- Holds four AA cells (up to 14.5 x 50.5 mm) side by side, and is the foot of a construction-set model.
- Datum: centre of the underside; x along the cells, z up.
- Contact plates 0.4 mm thick and 11.6 mm high, two 9.6 mm and three 24.5 mm wide. Their backs lie at x = -23.2 and 31.8; springs press 4 N per cell. The two narrow plates have 3 mm wide solder tongues that run back to x = -28 at z = 2.8 to 3.2; on one stands a fuse, a disc of 7 x 3 mm that reaches up to z = 14.2.
- Cover: slides in along x from below, 61.7 mm wide, 1.5 mm thick, with two tabs 5 x 1.4 mm at y = ±14.9. An M2.5 screw at (-27, 0) goes into a 3.5 x 4 mm insert. Two cheeks on the cover bear on the insert's boss at z = 6.4.
- Beam: 5 mm notched sockets, 9 mm deep, at x = 2.8 and 11.8, z = 4.5 and 13.5, in a face at y = -34.4. Plugged by hand.
- Twin lead leaves at x = -28.8 toward the beam, with a 6 x 1.8 x 2.5 mm stop on it. Children pull it.
- Another beam passes at z = 18.1.
- 118 g loaded. 100,000 a year.

The cells lie flat in lanes 14.9 mm apart, so the holder is a low ABS tray of 67 x 64 x 18 mm, open below. Two cross ribs, shaped to the cells, keep them in line. The cells lie head to tail, and a plain roof would lack the marks for polarity, voltage and cell shape, which a toy's battery compartment needs. So a half-size outline of the cell, 25 x 7 mm, with a +, a - and 1.5 V in it, is sunk 0.3 mm into the roof of each lane between the two ribs; that leaves 1.2 mm of roof. Raised marks of that height would touch the cells, which the ribs hold only 0.2 mm under the roof. The - lies toward the spring's end: x = 31.8 in the lanes at y = -22.35 and 7.45, and x = -23.2 in the other two.

The contact plates slide into T-slots in a partition and in the end wall. Studs beside the slots are then melted into heads that close them, which needs no screws. The cover runs on 1 mm ledges in the 2 mm side walls, and its tabs catch in two windows.

Four hollow pegs are moulded on, each on a collar that bridges the 2.4 mm to the beam. When the model is lifted, the weight pulls on the upper pair with about 1.16 x 34 / 9 = 4.4 N. So only those are split, with a barb on top; the lower two are plain.

The lead's notch is open to the rim, so a finished lead drops in with its stop on. The stop lies between the wall and a slotted rib, and a pull ends at the wall.

The part in CadQuery (millimetres):

```python
"""Cell holder."""

from math import radians, tan
import cadquery as cq

DRAFT = 1  # the pegs' collars and the saddles
RIB_DRAFT = 0.5  # walls, other ribs, pegs and bores
WALL = 1.5
PITCH = 9
BORE = 5
MOUTH_DEPTH = 1.2
PIN_D = 4.9
PIN_SLIT = 1.5
PIN_SLIT_LENGTH = 7.2
PIN_END, PIN_CATCH = PITCH - 0.1, PITCH - MOUTH_DEPTH
BARB_D = 5.7
BARB_W = 2.2
BARB_RAMP = 0.5
PEG_D, PEG_HOLLOW = 4.96, 2.8
AXIS_Z = 3.5 * PITCH  # the cell holder stands on the floor
REAR_COLUMN = -4 * PITCH
WIRE_D, WIRE_GRIP = 1.2, 1.05  # 26 AWG, and what its grips squeeze it to
FOOT_X = REAR_COLUMN - PITCH
HOLDER_L, HOLDER_W, HOLDER_H, HOLDER_R = 67, 64, 2 * PITCH, 2.5
SIDE_WALL, LEDGE = 2, 1  # the cover slides on a ledge in each side wall
PAD_T, PAD_D = 2.4, 7
HOLDER_X = -47.8
CELL_D = 14.3
CELL_PITCH = 14.9
CELL_Z = 9
LANES = [(k - 1.5) * CELL_PITCH for k in range(4)]
MARK_X, MARK_L, MARK_W = 4, 25, 7  # a cell at half size, midway between the saddles
MARK_LINE, MARK_DEPTH = 0.6, 0.3  # sunk, as the saddles hold the cells only 0.2 under the roof
PARTITION_X, PARTITION_Z = -24.6, 3.2
BAY = (-23.2, 31.8)  # backs of the contact plates
CONTACT_T = 0.4
CONTACT_W = 9.6
CONTACT_Z = (4.8, 16.4)
LIP_T, LIP_OVER = 1.4, 0.8
STUD_W = 3
STAKE_W = 1.2
STAKE_H = 0.5
TAB_W = 5
TAB_T = 1.4
COVER_SCREW_X, COVER_SEAT = -27, 6.4
INSERT_D, INSERT_L, INSERT_HOLE, INSERT_BOSS = 3.5, 4, 3.1, 7  # the hole as moulded; the hot insert melts it out to its own size
MELT_BORE, MELT_L = 1.8, 1.5  # what melt the knurl doesn't take lies as a ring above the insert
LEAD_X, LEAD_Z, GRIP_Y = -28.8, 7, -27.2
LEAD_SEAT, LEAD_MOUTH = 1.3, 2  # widths of the lead's notch, at the wires and at the rim
PEG_COLUMNS, PEG_ROWS = [x - HOLDER_X for x in (FOOT_X, REAR_COLUMN)], [AXIS_Z - k * PITCH for k in (2, 3)]


def rect(x0, x1, y0, y1, z=0, r=0):
    outline = cq.Workplane("XY", origin=((x0 + x1) / 2, (y0 + y1) / 2, z)).rect(abs(x1 - x0) - 2 * r, abs(y1 - y0) - 2 * r)
    return outline.offset2D(r) if r else outline


def disc(d, x=0, y=0, z=0):
    return cq.Workplane("XY", origin=(x, y, z)).circle(d / 2)


def flare(length):
    """How much wider a drafted bore gets over that length."""
    return 2 * length * tan(radians(RIB_DRAFT))


def barbs():
    """Two tabs, as wide as a notch takes, ramped both ways, so that a pin clicks in and pulls out by hand."""
    r, rise = PIN_D / 2, (BARB_D - PIN_D) / 2
    foot = PIN_CATCH - BARB_RAMP / 2
    return (
        cq.Workplane("XZ")
        .polyline([(0, foot), (r - rise / 2, foot), (r + rise, PIN_CATCH + BARB_RAMP), (r - 0.2, PIN_END), (0, PIN_END)])
        .close()
        .revolve(360, (0, 0), (0, 1))
        .intersect(cq.Workplane("XY").box(BARB_D + 1, BARB_W, 2 * PITCH))
    )


def peg(barb_count):
    """Half a pin for the set's socket, from z = 0 up: plain, or split with one barb toward +X or one on each leg."""
    tip, root = (PEG_D - flare(PIN_END)) / 2, PIN_END - PIN_SLIT_LENGTH
    stud = (
        cq.Workplane("XZ")
        .polyline([(0, 0), (PEG_D / 2, 0), (tip, PIN_END - 0.5), (PIN_D / 2 - 0.2, PIN_END), (0, PIN_END)])
        .close()
        .revolve(360, (0, 0), (0, 1))
    )
    if barb_count:
        tabs = barbs()
        if barb_count == 1:
            tabs = tabs.intersect(cq.Workplane("XY").box(PITCH, PITCH, 3 * PITCH, centered=(False, True, True)))
        stud = stud.union(tabs)
    stud = stud.cut(disc(PEG_HOLLOW, z=PIN_END).extrude(-(PIN_END - 0.3), taper=RIB_DRAFT))
    if barb_count:
        half, top = PIN_SLIT / 2, (PIN_SLIT + flare(PITCH)) / 2
        slit = (
            cq.Workplane("XZ")
            .polyline([(-half, root), (half, root), (top, PITCH), (-top, PITCH)])
            .close()
            .extrude(BORE, both=True)
            .edges("|Y")
            .edges("<Z")
            .fillet(0.6)
        )
        stud = stud.cut(slit)
    return stud


BAY_HALF_W = HOLDER_W / 2 - SIDE_WALL
COVER_HALF_W = BAY_HALF_W + LEDGE
ROOF_Z = HOLDER_H - WALL
PLATES = [(0, LANES[0], CONTACT_W), (0, 0, CONTACT_W + CELL_PITCH), (0, LANES[3], CONTACT_W), (1, -CELL_PITCH, CONTACT_W + CELL_PITCH), (1, CELL_PITCH, CONTACT_W + CELL_PITCH)]


def cover_gap():
    """The cover's bed: a rebate in both side walls, which runs out over one end wall, so that the cover slides in flat."""
    return rect(-HOLDER_L / 2 - 1.5, HOLDER_L / 2 - WALL, -COVER_HALF_W, COVER_HALF_W, r=HOLDER_R - WALL).extrude(WALL, taper=RIB_DRAFT)


def tab_windows():
    return (
        cq.Workplane("XY", origin=(HOLDER_L / 2 - WALL / 2, 0, WALL + TAB_T / 2))
        .pushPoints([(0, -CELL_PITCH), (0, CELL_PITCH)])
        .box(WALL + 0.3, TAB_W + 0.4, TAB_T + 0.2)
    )


def lead_notch():
    """Open to the rim, so that the lead goes in with its stop and plug on; the wires are pressed past its neck into their seat."""
    depth = SIDE_WALL / 2 + 0.3
    mouth, neck = LEAD_MOUTH / 2, LEAD_MOUTH / 2 - 1 / tan(radians(60))
    return (
        cq.Workplane("XZ", origin=(LEAD_X, -(HOLDER_W - SIDE_WALL) / 2, 0))
        .moveTo(0, LEAD_Z)
        .slot2D(2 * LEAD_SEAT, LEAD_SEAT, 90)
        .extrude(depth, both=True)
        .moveTo(0, LEAD_Z / 2)
        .rect(WIRE_GRIP, LEAD_Z)
        .extrude(depth, both=True)
        .polyline([(-mouth, 0), (mouth, 0), (neck, 1), (-neck, 1)])
        .close()
        .extrude(depth, both=True)
    )


def collared_peg(barb_count):
    return (
        disc(PAD_D, z=-PAD_T - 0.5)
        .extrude(PAD_T + 0.5, taper=DRAFT)
        .union(peg(barb_count))
        .cut(disc(PEG_HOLLOW - 0.2, z=0.3).extrude(-(PAD_T + 0.3), taper=RIB_DRAFT))
    )


def saddle(x):
    cells = (
        cq.Workplane("YZ", origin=(x, 0, 0))
        .pushPoints([(y, CELL_Z) for y in LANES])
        .circle(CELL_D / 2 + 0.15)
        .extrude(1.5, both=True)
    )
    return rect(x - 0.6, x + 0.6, -BAY_HALF_W - 0.5, BAY_HALF_W + 0.5, ROOF_Z).extrude(-5, taper=DRAFT).cut(cells)


def cell_mark(plus):
    """A half-size cell with its poles and voltage, to be read from below; plus is 1 if its cap points toward +X, -1 if toward -X."""
    depth = MARK_DEPTH + 0.1
    return (
        cq.Workplane(cq.Plane(origin=(0, 0, ROOF_Z + MARK_DEPTH), xDir=(1, 0, 0), normal=(0, 0, -1)))
        # outline, with a cap of 1 x 2.7
        .rect(MARK_L, 2.7)
        .extrude(depth)
        .moveTo(-plus / 2, 0)
        .rect(MARK_L - 1, MARK_W)
        .extrude(depth)
        .moveTo(-plus / 2, 0)
        .rect(MARK_L - 1 - 2 * MARK_LINE, MARK_W - 2 * MARK_LINE)
        .cutBlind(depth)
        # - and +
        .pushPoints([(-8.5, 0), (8.5, 0)])
        .rect(2.4, MARK_LINE)
        .extrude(depth)
        .moveTo(8.5 * plus, 0)
        .rect(MARK_LINE, 2.4)
        .extrude(depth)
        # 1.5 V
        .polyline([(-4, -1.5), (-3.4, -1.5), (-3.4, 1.5), (-4, 1.5), (-4.8, 0.9), (-4.8, 0.2), (-4, 0.7)])
        .close()
        .extrude(depth)
        .moveTo(-2.4, -1.2)
        .rect(MARK_LINE, MARK_LINE)
        .extrude(depth)
        .polyline([(-1.4, -1.5), (0.6, -1.5), (0.6, 0.3), (-0.8, 0.3), (-0.8, 0.9), (0.6, 0.9), (0.6, 1.5), (-1.4, 1.5), (-1.4, -0.3), (0, -0.3), (0, -0.9), (-1.4, -0.9)])
        .close()
        .extrude(depth)
        .polyline([(3.3, -1.5), (3.9, -1.5), (5, 1.5), (4.35, 1.5), (3.6, -0.6), (2.85, 1.5), (2.2, 1.5)])
        .close()
        .extrude(depth)
    )


def holder_body():
    half_l, half_w, deep = HOLDER_L / 2, HOLDER_W / 2, ROOF_Z - PARTITION_Z
    holder = (
        rect(-half_l, half_l, -half_w, half_w, r=HOLDER_R)
        .extrude(HOLDER_H, taper=RIB_DRAFT)
        .faces(">Z")
        .edges()
        .fillet(1.5)
        .cut(rect(WALL - half_l, half_l - WALL, -BAY_HALF_W, BAY_HALF_W, r=HOLDER_R - WALL).extrude(ROOF_Z, taper=RIB_DRAFT))
        .cut(cover_gap())
    )
    # the partition and the far end carry T-slots for the contact plates
    for x0, x1 in ((PARTITION_X, BAY[0] + LIP_T + 0.2), (BAY[1] - LIP_T - 0.2, half_l - 0.7)):
        holder = holder.union(rect(x0, x1, -BAY_HALF_W - 0.5, BAY_HALF_W + 0.5, ROOF_Z).extrude(-deep, taper=RIB_DRAFT))
    for end, y, width in PLATES:
        back, way = BAY[end], 1 - 2 * end
        holder = holder.cut(
            rect(back - way * 0.12, back + way * (CONTACT_T + 0.16), y - width / 2 - 0.16, y + width / 2 + 0.16, PARTITION_Z).extrude(deep, taper=RIB_DRAFT)
        ).cut(
            rect(back + way * 0.1, back + way * 3, y - width / 2 + LIP_OVER, y + width / 2 - LIP_OVER, PARTITION_Z).extrude(deep, taper=RIB_DRAFT)
        )
    for x in (-10, 18):
        holder = holder.union(saddle(x))
    # marks in the roof; the cells lie head to tail, and the first one's plus points toward -X
    for k, y in enumerate(LANES):
        holder = holder.cut(cell_mark(2 * (k % 2) - 1).translate((MARK_X, y, 0)))
    holder = (
        holder
        # boss for the cover screw's insert
        .union(disc(INSERT_BOSS, COVER_SCREW_X, 0, ROOF_Z).extrude(-(ROOF_Z - COVER_SEAT), taper=RIB_DRAFT))
        .union(rect(1 - half_l, COVER_SCREW_X, -0.6, 0.6, ROOF_Z).extrude(-(ROOF_Z - LEAD_Z - 1.2), taper=RIB_DRAFT))
        .cut(disc(INSERT_HOLE, COVER_SCREW_X, 0, COVER_SEAT).extrude(ROOF_Z - COVER_SEAT, taper=RIB_DRAFT))
        # windows for the cover's tabs, and the notch for the lead
        .cut(tab_windows())
        .cut(lead_notch())
        # the lead's stop lies between that wall and a slotted rib, which pinches both wires
        .union(rect(1 - half_l, PARTITION_X + 0.5, GRIP_Y, GRIP_Y + WALL, ROOF_Z).extrude(-(ROOF_Z - LEAD_Z + 2.2), taper=RIB_DRAFT))
    )
    grip = (WIRE_GRIP + flare(4)) / 2  # at the slot's open end
    holder = holder.cut(
        rect(LEAD_X - grip, LEAD_X + grip, GRIP_Y - 0.5, GRIP_Y + WALL + 0.5, LEAD_Z + WIRE_D + 0.1 - 4).extrude(4, taper=RIB_DRAFT)
    )
    # four pegs for the double beam, each on a collar; the upper ones, which the weight pulls on, are barbed
    for z, barb_count in zip(PEG_ROWS, (1, 0)):
        stud = collared_peg(barb_count).rotate((0, 0, 0), (0, 0, 1), 90).rotate((0, 0, 0), (1, 0, 0), 90)
        for x in PEG_COLUMNS:
            holder = holder.union(stud.translate((x, -half_w - PAD_T, z)))
    return holder


SLOT_ENDS = [(BAY[end], 1 - 2 * end, y + side * width / 2, side) for end, y, width in PLATES for side in (-1, 1)]


def make_cell_holder():
    """The insert is melted in, and the studs are melted down into heads that close the slots under the contact plates."""
    holder = (
        holder_body()
        .cut(disc(INSERT_D, COVER_SCREW_X, 0, COVER_SEAT).extrude(INSERT_L))
        .union(disc(INSERT_D, COVER_SCREW_X, 0, COVER_SEAT + INSERT_L).extrude(MELT_L))
        .cut(disc(MELT_BORE, COVER_SCREW_X, 0, COVER_SEAT + INSERT_L).extrude(MELT_L))
    )
    for back, way, edge, side in SLOT_ENDS:
        holder = holder.union(
            rect(back - way * 0.3, back + way * (CONTACT_T + 0.3), edge - side * STAKE_W, edge + side * 0.3, PARTITION_Z).extrude(CONTACT_Z[0] - PARTITION_Z)
        ).union(
            rect(back - way * 0.3, back + way * LIP_T, edge - side * STAKE_W, edge + side * (0.3 + STUD_W), PARTITION_Z).extrude(-STAKE_H)
        )
    return holder


result = make_cell_holder()
```
